When the cell is built or the robot is changed, a hoist lifts the roof frame, sometimes with the robot on it. Please design the eye that its shackles go through.

Three eyes stand on top of the frame's beams, which are 50 mm wide box section with a 4 mm wall. Take the eye's place on the beam's centre line as datum. A 6 mm clear roof lies on the beam. Its slot for the eye is 20 mm wide, and runs from 36 mm in front of the datum to 51 mm behind.

The shackle's pin is 13 mm. Allow 2 kN on a single eye, with the sling up to 30° from upright in any direction. It stays on the cell and is hosed. 75 a year.

A flat plate on edge passes the roof's slot and needs no forming. I laser-cut it from 8 mm stainless 304 and weld it along the beam. In the 20 mm slot that leaves 6 mm on each side.

The foot is 75 mm long, and the plate narrows upward to a rounded top. The 16 mm hole takes the 13 mm pin with room to thread it in. Its centre is 20 mm above the beam, so the hole clears the roof sheet by 6 mm, and at least 10 mm of metal surrounds it.

The bad case is a sling that leans sideways. 1 kN across the plate at the top of the hole, 28 mm up, is 28 N m, and over 75 x 8²/6 = 800 mm³ that is 35 MPa. The pin bears with 2,000 / (13 x 8) = 19 MPa.

The beam's 4 mm top wall works hardest. Its side walls are 46 mm apart between their middles, so the 28 N m and the 1.73 kN of lift put 609 + 866 = 1,475 N on one of them. Over the 19 mm from there to the plate's face that is 28 N m. The hole isn't over the foot's middle, but 18 mm from its front end. The pull spreads through the wall at about 45°, so 19 mm more helps beyond that end, and 2 x (18 + 19) = 74 mm of wall carries it. Over 74 x 4²/6 = 197 mm³ that is 142 MPa.

A sling that leans forward is slightly worse for the wall. Its line meets the beam 28 x tan 30° = 16 mm in front of the hole, 2 mm from the foot's end, so only 2 x (2 + 19) = 42 mm of wall carries the 866 N on each side. That is 16.5 N m over 112 mm³, or 147 MPa. 304 yields at about 210 MPa, so the wall holds, with a factor of 1.4.

CAD program (build123d, mm):

```python
"""Lifting eye."""

import math
from build123d import *

EYE_T = 8
EYE_FOOT = (-30, 45)
CUT = Mode.SUBTRACT
UP = (0, 0, 1)
RIGHT = (1, 0, 0)
BACK = (0, 1, 0)
CENTRE = [(0, 0)]


def level(axis, at):
    return {"X": Plane.YZ.offset(at), "Y": Plane.XZ.offset(-at), "Z": Plane.XY.offset(at)}[axis]


def outline(points):
    """A closed sketch through points (u, v) or (u, v, corner radius)."""
    with BuildSketch(mode=Mode.PRIVATE) as sketch:
        Polygon(*[p[:2] for p in points], align=None)
        for radius in sorted({p[2] for p in points if len(p) > 2 and p[2]}):
            spots = [p[:2] for p in points if p[2:] == (radius,)]
            fillet([v for v in sketch.vertices() if any(math.dist((v.X, v.Y), s) < 1e-4 for s in spots)], radius)
    return sketch.sketch


def push(sketch, axis, start, end, mode=Mode.ADD):
    way = {"X": RIGHT, "Y": BACK, "Z": UP}[axis]
    extrude(level(axis, min(start, end)) * sketch, abs(end - start), dir=way, mode=mode)


def pad(axis, start, end, points, mode=Mode.ADD):
    push(outline(points), axis, start, end, mode)


def boss(axis, start, end, diameter, centres=CENTRE, mode=Mode.ADD):
    with BuildSketch(mode=Mode.PRIVATE) as sketch:
        with Locations(*centres):
            Circle(diameter / 2)
    push(sketch.sketch, axis, start, end, mode)


def holes(axis, start, end, diameter, centres=CENTRE):
    boss(axis, start, end, diameter, centres, CUT)


with BuildPart() as eye:
    pad("X", -EYE_T / 2, EYE_T / 2, [(EYE_FOOT[0], 0), (EYE_FOOT[1], 0), (EYE_FOOT[0], 58, 14)])
    holes("X", -EYE_T / 2, EYE_T / 2, 16, [(-12, 20)])

result = eye.part
```
